On the moving mast of a driverless forklift, each chain sheave sits between two steel cheeks, and this part joins the cheeks' tops to the underside of the mast's head plate. From the lift plunger's axis, the head plate reaches 41 mm forwards and 73 mm back. The cheeks are 9.5 mm thick, 64 mm long and centred on the axis lengthwise; they stand 47 mm apart, with their middle 6.5 mm nearer the truck's centre. The chain passes 17 mm below the head plate, and an M12 screw with an 18 mm head must go down on the plunger's axis through a 24 mm hole in that plate. Half the moving mast's weight, 0.5 kN, passes through the part, as the chain load stays in the cheeks. Left and right sides are mirrored; 600 a year in all.

With only 0.5 kN to carry, room for the weld beads sets the size. The cheeks' outer faces are 66 mm apart, so a plate 94 mm wide leaves 14 mm beside each. It stands 6 mm in front of them and 22 mm behind, and ends 3 mm inside the head plate's front edge.

It is 9.5 mm thick, like the cheeks, which leaves over 7 mm to the chain.

The screw's way in lies 6.5 mm off the plate's middle, to one side on the left of the truck and to the other on the right. A central hole of 12 + 6.5 = 18.5 mm radius uncovers the 24 mm hole in both cases, so one piece serves both sides. It still leaves 5 mm to each cheek. The plate is laser-cut from S355, with no further machining.

CAD program (CadQuery, mm):

```python
"""Sheave flange. x points back, toward the forks, and the plunger's axis lies at x = -76; y = 0 is the middle between the cheeks, 6.5 mm from that axis, and z = 0 the plate's underside."""

import cadquery as cq

T10 = 9.53
CYLINDER_X = -76
SHEAVE_SPAN = (-16, 29)
SHEAVE_MID = sum(SHEAVE_SPAN) / 2
CLEVIS_FLANGE = (-114, -22, 94)

front, rear, width = CLEVIS_FLANGE
flange = (
    cq.Workplane("XY")
    .center((front + rear) / 2, 0)
    .rect(rear - front, width)
    .extrude(T10)
    .edges("|Z")
    .fillet(4)
    .faces(">Z")
    .workplane(origin=(CYLINDER_X, 0, T10))
    .hole(2 * (12 + SHEAVE_MID))  # way in for the plunger screw
)

result = flange
```
